- Carries the electrical gear inside a machine's console.
- Datum: the plate's middle; x across, y up.
- Console: four M5 threads at x ±255, y ±500, in painted brackets. The plate goes in through an opening 550 mm wide, already fitted with its gear.
- Three servo drives, 5 kg together: M5 screws at x = 160, 30 and -80, each at y = 295 and 505.
- Three 35 mm mounting rails with 5 kg of devices: M5 screws at x ±225, at y = 130, -120 and -380.
- Leads from the console's front must pass through near x = -195, y = 425.
- The drives' housings need a good earth through their feet.
- Once the plate is in, its back cannot be reached.
- Dry, indoors. 60 a year.

The plate is a wiring bench that slides into the console complete. It is laser-cut from galvanised sheet and left unpainted, so the drives' feet touch bare zinc without scraping paint. But the plate's brackets are painted, so its four fixing screws alone would give the drives no sure earth. An M5 clinch nut at x = 100, y = -480, below the lowest rail, therefore takes the lug of a wire to the console's earth terminals.

At 540 x 1,150 mm it passes the 550 mm opening with 5 mm on each side, and leaves 75 mm above and below the fixing screws. The sheet is 2.28 mm thick. That is too thin for M5 threads, and nuts behind it could not be reached later. So thirteen 6.4 mm holes take pressed-in clinch nuts, six for the drives, six for the rails and one for the earth wire, and any device can be changed from the front.

Four 5.5 mm holes take the screws to the console. A window of 90 x 190 mm with 20 mm corners lets the front panel's wiring through beside the drives.

The part in CadQuery (millimetres):

```python
"""Gear plate."""

import cadquery as cq

SHEET_2 = 2.28
GEAR_PLATE = (540, 1150)
GEAR_SCREWS = [(x, z) for x in (-255, 255) for z in (-500, 500)]
DRIVES = {"X drive": (160, 85, 170), "Y drive": (30, 70, 150), "Swivel drive": (-80, 45, 130)}  # place, width, depth
DRIVE_Z = 400
DRIVE_HEIGHT = 190
DIN_Z = (130, -120, -380)
DIN_SCREWS = (-225, 225)
GEAR_EARTH = (100, -480)  # for the lug of the plate's earth wire
CLEAR = {3: 3.4, 4: 4.5, 5: 5.5, 6: 6.6, 8: 9, 10: 11}
CLINCH_HOLE = 6.4


def block(x, y, z, corner):
    """A box that spans these ranges, its upright edges rounded by corner."""
    return (
        cq.Workplane("XY", origin=(x[0], y[0], z[0]))
        .box(x[1] - x[0], y[1] - y[0], z[1] - z[0], centered=False)
        .edges("|Z")
        .fillet(corner)
    )


def around(size):
    return -size / 2, size / 2


def drive_screws(name):
    return [(DRIVES[name][0], DRIVE_Z + y) for y in around(DRIVE_HEIGHT + 20)]


GEAR_NUTS = [p for name in DRIVES for p in drive_screws(name)] + [(x, y) for x in DIN_SCREWS for y in DIN_Z] + [GEAR_EARTH]

result = (
    block(around(GEAR_PLATE[0]), around(GEAR_PLATE[1]), (0, SHEET_2), corner=6)
    .cut(block((-240, -150), (330, 520), (0, SHEET_2), corner=20))  # for the leads of the front's devices
    .copyWorkplane(cq.Workplane("XY", origin=(0, 0, SHEET_2)))
    .pushPoints(GEAR_SCREWS)
    .hole(CLEAR[5])
    .copyWorkplane(cq.Workplane("XY", origin=(0, 0, SHEET_2)))
    .pushPoints(GEAR_NUTS)
    .hole(CLINCH_HOLE)
)
```
